Behind the firewall of an unmanned aircraft's pod, a cover must fair the pod's end, pass air to two cylinders and carry fuel fittings; 60 a year. Measured from the crankshaft's axis at the firewall's rear face (x left, y aft, z up, mm), the pod is 220 wide at z -10 and 204 at its top, z 84, with its belly at -142; cylinders stand at x ±50 to ±122 from y 182, 300 °C mufflers start at y 189, a heat shield at y 179 has screws at (±30, -104) and (±83, -55), and an ignition box hangs from the roof by M3 screws at x ±53, y 102 and x ±66, y 116. It holds a 14 mm filter at (-66, 70, -70), an M10 filler at x -28, y 18 and a vent hose beside it, drains spills, and gives access to carburettor needles (y 130, z 0), throttle link (y 46, z 13) and choke.

Petrol will be spilt here, so the material is PA12, which bears it. Two air scoops are sunk into the sides, widening aft from 23 to 52 mm radius toward the cylinders. They would lock a forming tool, so the cowl is powder printed, with 2 mm walls.

The lowest point is a sump, 88 × 32 mm, whose bottom is 7 mm below the pod's belly. It has a 10.2 mm hole for the filler, 9 mm for the vent's grommet and 6 mm as a drain. An eye on the right wall holds the filter in a rubber grommet.

Two 12 mm holes on the right admit a screwdriver. A 96 × 102 mm opening underneath lets in air, and a hand to the choke and filter. Four 8 mm bosses stand 4 mm proud of the rear rim, so that air passes on both sides of the heat shield. A 3 mm flange inside the front edge is bonded to the firewall.

The model, in FreeCAD:

```python
"""Cowl.

x left, y aft, z up, as in the brief, but the brief's datum, the crankshaft's axis at the firewall's rear face, lies here at (0, 570, 475).
"""

import FreeCAD as App
import Part
from FreeCAD import Vector
from math import acos, atan2, cos, degrees, hypot, radians, sin, sqrt, tan

BOND = 0.05
SEAM = 0.08
CLEAR = {2: 2.4, 3: 3.4, 4: 4.5, 5: 5.5, 6: 6.6}
TAPPING = 2.9
CHORD = 400
WING_Z = 570
WIDEST_Y = -250
BELLY_END_Y = 540
FIREWALL_Y = 570
COWL_Y = 720
TAIL_END_Y = 745
CHINE_Z = 465
BELLY_Z = 330
SILL_Z = 583
SILL_SLOPE = 7.5
POD_WALL = 2.0
SHOULDER_R = 6
POD_ROWS = (  # y, half width at the chine, at the seam, belly z, half width of its flat, bilge radius, crown z, height of the canopy's band
    (-785, 54, 45, 444, 16, 10, 521, 4), (-740, 92, 81, 413, 38, 24, 577, 5), (-660, 126, 113, 373, 60, 30, 630, 6), (-540, 156, 141, 345, 77, 30, 674, 10),
    (-400, 171, 153, 333, 87, 30, 687, 16), (WIDEST_Y, 173, 153, BELLY_Z, 90, 30, 672, 23), (-100, 167, 142, BELLY_Z, 88, 30, 642, 25),
    (40, 157, 130, BELLY_Z, 81, 30, 627, 16), (120, 150, 125, BELLY_Z, 76, 30, 628, 8), (310, 131, 114, BELLY_Z, 65, 30, 628, 8),
    (BELLY_END_Y, 112, 103, BELLY_Z, 56, 30, 628, 8), (FIREWALL_Y, 110, 102, 333, 57, 30, 628, 8), (COWL_Y, 102, 97, 356, 63, 30, 628, 8))
SADDLE_FROM, SADDLE_TO, DECK_FROM, DECK_SLOPE = -22, 36, 402, 3.6
COWL_ROUND = ((729, 1.5), (738, 5), (TAIL_END_Y, 12))  # y, inset
SCOOP_X, SCOOP_Z, SCOOP_FROM, SCOOP_R = 134, 490, 585, (23, 52)
HOSE_GROMMET = (9, 5)
CRANK_Z = 475
THROTTLE_TURN = 75
THROTTLE_ARM = 16
THROTTLE_SERVO_Y = 606
NEEDLES_Y, NEEDLES_HOLE, COWL_OPENING = 700, 12, (96, 102, 663)  # the opening: wide, long, y
SUMP, SUMP_Y, SUMP_Z, FILLER_X, FILLER_HOLE, DRAIN_HOLE = (88, 32), 588, 326, -28, 10.2, 6  # under the cowl, and lower than the hull's belly
FILTER_AT = (-66, 640, 405)
FILTER_HOLE = 18
FILTER_EYE = (24, 9)
IGNITION_Y, IGNITION_SCREWS = 679, ((53, -7), (66, 7))
SHIELD_Y = 749
SHIELD_SCREWS, SHIELD_BOSS = ((30, 371), (83, 420)), (8, 14)


def sind(angle):
    return sin(radians(angle))


def cosd(angle):
    return cos(radians(angle))


def tand(angle):
    return tan(radians(angle))


def faired(rows, at):
    """A table's sizes at a station, on curves through its rows that never overshoot them."""
    k = min(max(sum(row[0] <= at for row in rows) - 1, 0), len(rows) - 2)
    step, t = rows[k + 1][0] - rows[k][0], (at - rows[k][0]) / (rows[k + 1][0] - rows[k][0])

    def rate(j, i):
        p, q = ((rows[m + 1][i] - rows[m][i]) / (rows[m + 1][0] - rows[m][0]) for m in (max(j - 1, 0), min(j, len(rows) - 2)))
        return 2 * p * q / (p + q) if p * q > 0 else 0

    return [(1 + 2 * t) * (1 - t) ** 2 * rows[k][i] + t * (1 - t) ** 2 * step * rate(k, i) + t * t * (3 - 2 * t) * rows[k + 1][i] + t * t * (t - 1) * step * rate(k + 1, i)
            for i in range(1, len(rows[0]))]


def turned_over(runs, x=1, y=1):
    """The runs backwards, mirrored by the signs."""
    flip = lambda p: (x * p[0], y * p[1])
    return [flip(run) if isinstance(run[0], (int, float)) else tuple(flip(p) for p in run[::-1]) for run in runs[::-1]]


def lofted(sections, ruled=False):
    return Part.makeLoft([face.OuterWire for face in sections], True, ruled, False, 8)


def rounded_box(w, l, h, radius):
    box = Part.makeBox(w, l, h, Vector(-w / 2, -l / 2, 0))
    return box.makeFillet(radius, [e for e in box.Edges if e.BoundBox.ZLength > h / 2])


def pod_row(y):
    return faired(POD_ROWS, y)


def sill_z(y):
    return SILL_Z + y * tand(SILL_SLOPE)


def deck_z(y):
    """The pod's top: the canopy's sill, the wing's saddle, the rear deck."""
    t = min(max((y - SADDLE_FROM) / (SADDLE_TO - SADDLE_FROM), 0), 1)
    front = sill_z(min(y, SADDLE_FROM))
    return front + (WING_Z - front) * t * t * (3 - 2 * t) - max(y - DECK_FROM, 0) * tand(DECK_SLOPE)


def trough_points(y, side):
    """Points and outward normals of half the hull (-1) or pod top (1): the chine, then the corner's start, middle and end."""
    chine, seam, belly, flat, radius, _, _ = pod_row(y)
    if side > 0:
        radius, lean = SHOULDER_R, degrees(atan2(chine - seam, deck_z(y) - CHINE_Z))
        cx, cz = seam - radius * tand((90 - lean) / 2), deck_z(y) - radius
    else:
        cx, cz = flat, belly + radius
        lean = degrees(acos(radius / hypot(chine - cx, CHINE_Z - cz)) - atan2(CHINE_Z - cz, chine - cx))
    normals = [Vector(cosd(a), side * sind(a), 0) for a in (lean, (lean + 90) / 2, 90)]
    return [(Vector(chine, CHINE_Z + side * SEAM, 0), Vector(1 / cosd(lean), 0, 0)), *((Vector(cx, cz, 0) + n * radius, n) for n in normals)]


def inside(points_at, y, wall):
    """The points moved in by a wall that is measured square to the shell."""
    moved = []
    for (p, n), (ahead, _), (behind, _) in zip(points_at(y), points_at(y - 0.5), points_at(y + 0.5)):
        p = p - n * (wall * hypot(1, (behind - ahead).dot(Vector(n).normalize())))
        moved.append((p.x, p.y))
    return moved


def trough(y, side, wall=0.0):
    """Runs of the hull or the pod top from chine to chine."""
    rim, *corner = inside(lambda at: trough_points(at, side), y, wall)
    return [rim, tuple(corner), *turned_over([rim, tuple(corner)], x=-1)]


def station(y, *runs):
    """A face across y from runs of points in order: three points in a tuple are an arc, and lines join them."""
    edges, first, last = [], None, None
    for run in runs:
        points = [Vector(x, y, z) for x, z in ([run] if isinstance(run[0], (int, float)) else run)]
        if last is None:
            first = points[0]
        else:
            edges.append(Part.LineSegment(last, points[0]).toShape())
        if len(points) > 1:
            edges.append(Part.Arc(*points).toShape())
        last = points[-1]
    edges.append(Part.LineSegment(last, first).toShape())
    return Part.Face(Part.Wire(edges))


def pod_outline(y, wall=0.0):
    """Hull and pod top together."""
    top, hull = trough(y, 1, wall), trough(y, -1, wall)
    chine = min(top[0][0], hull[0][0])
    return [(chine, CHINE_Z), *top[1:3], (-chine, CHINE_Z), *turned_over(hull[1:3])]


def shrunk(runs, x, z, about):
    move = lambda p: (p[0] * x, about + (p[1] - about) * z)
    return [move(run) if isinstance(run[0], (int, float)) else tuple(move(p) for p in run) for run in runs]


def deck_place(y):
    return App.Placement(Vector(0, y, deck_z(y)), App.Rotation(Vector(1, 0, 0), -DECK_SLOPE))


IGNITION_HOLES = [(s * x, y) for x, y in IGNITION_SCREWS for s in (1, -1)]
SHIELD_HOLES = [(s * x, z) for x, z in SHIELD_SCREWS for s in (1, -1)]
THROTTLE_EYE = (THROTTLE_ARM * sind(THROTTLE_TURN / 2), THROTTLE_ARM * cosd(THROTTLE_TURN / 2))  # aft and up from its shaft, with the throttle shut


def make_cowl():
    # The pod's end is a piece of its own, since its two air scoops would lock a forming tool
    half, high = pod_row(COWL_Y)[0], (deck_z(COWL_Y) - pod_row(COWL_Y)[2]) / 2
    aft = Vector(0, 1, 0)

    def rounded(y, wall, inset):
        return station(y, *shrunk(pod_outline(COWL_Y, wall), 1 - inset / half, 1 - inset / high, deck_z(COWL_Y) - high))

    def body(wall, start, past):
        rounding = [rounded(y + past * (y == TAIL_END_Y), wall, inset * (1.2 if wall else 1)) for y, inset in ((COWL_Y, 0), *COWL_ROUND)]
        return lofted([station(y, *pod_outline(y, wall)) for y in (start, 620, 670, COWL_Y)]).fuse(lofted(rounding))

    def scoops(wall):
        scoop = Part.makeCone(SCOOP_R[0] + wall, SCOOP_R[1] + wall, TAIL_END_Y + 2 - SCOOP_FROM, Vector(SCOOP_X, SCOOP_FROM, SCOOP_Z), aft)
        return [scoop, scoop.mirror(Vector(0, 0, 0), Vector(1, 0, 0))]

    def sump(wall):
        return rounded_box(SUMP[0] - 2 * wall, SUMP[1] - 2 * wall, 16, 10 - wall).translated(Vector(0, SUMP_Y, SUMP_Z + wall))

    cowl = body(0, FIREWALL_Y + BOND, 0).fuse(sump(0))
    cowl = cowl.cut(scoops(0))

    cavity = body(POD_WALL, FIREWALL_Y + 3, 0.5).fuse(sump(POD_WALL))
    # the rear opening has a straight land
    cavity = cavity.fuse(rounded(COWL_Y, POD_WALL, COWL_ROUND[-1][1]).extrude(aft * (SHIELD_Y - COWL_Y)))
    cavity = cavity.cut(scoops(POD_WALL))
    # an eye on the right wall holds the fuel filter
    (x, y, z), (eye_d, eye_l) = FILTER_AT, FILTER_EYE
    neck = x - sqrt((eye_d / 2) ** 2 - POD_WALL ** 2)
    eye = station(y - eye_l / 2, ((neck, z - POD_WALL), (x + eye_d / 2, z), (neck, z + POD_WALL)), (x - half, z + POD_WALL), (x - half, z - POD_WALL))
    cavity = cavity.cut(eye.extrude(aft * eye_l))
    cowl = cowl.cut(cavity)
    cowl = cowl.cut(Part.makeCylinder(FILTER_HOLE / 2, 2 * eye_l, Vector(x, y - eye_l, z), aft))

    # the flange that is bonded to the firewall
    cowl = cowl.cut(station(FIREWALL_Y, *shrunk(pod_outline(FIREWALL_Y), 0.88, 0.88, CHINE_Z - 15)).extrude(aft * 4))
    deck = deck_place(IGNITION_Y)
    for x, y in IGNITION_HOLES:
        cowl = cowl.cut(Part.makeCylinder(CLEAR[3] / 2, 10, deck.multVec(Vector(x, y, -5)), deck.Rotation.multVec(Vector(0, 0, 1))))
    # ways for a screwdriver to the carburettor's needles and the throttle's link
    for y, z in ((NEEDLES_Y, CRANK_Z), (THROTTLE_SERVO_Y + THROTTLE_EYE[0], CRANK_Z + THROTTLE_EYE[1])):
        cowl = cowl.cut(Part.makeCylinder(NEEDLES_HOLE / 2, CHORD, Vector(0, y, z), Vector(-1, 0, 0)))
    # the sump carries the filler and the tank's vent, and drains spilt fuel: nylon bears petrol, which the hull's ASA does not
    for x, d in ((FILLER_X, FILLER_HOLE), (0, HOSE_GROMMET[0]), (-FILLER_X, DRAIN_HOLE)):
        cowl = cowl.cut(Part.makeCylinder(d / 2, 3 * POD_WALL, Vector(x, SUMP_Y, SUMP_Z - 1.5 * POD_WALL)))
    # the opening underneath lets air in, and a hand to the choke, the filter and its hoses
    cowl = cowl.cut(rounded_box(*COWL_OPENING[:2], CHINE_Z, 12).translated(Vector(0, COWL_OPENING[2], 0)))
    # four bosses hold the heat shield off the rim
    boss_d, boss_l = SHIELD_BOSS
    cowl = cowl.fuse([Part.makeCylinder(boss_d / 2, boss_l, Vector(x, SHIELD_Y - boss_l, z), aft) for x, z in SHIELD_HOLES])
    cowl = cowl.cut([Part.makeCylinder(0.4 * TAPPING, boss_l - 3, Vector(x, SHIELD_Y - boss_l + 3, z), aft) for x, z in SHIELD_HOLES])
    return cowl.removeSplitter()


result = make_cowl()
Part.show(result)
```
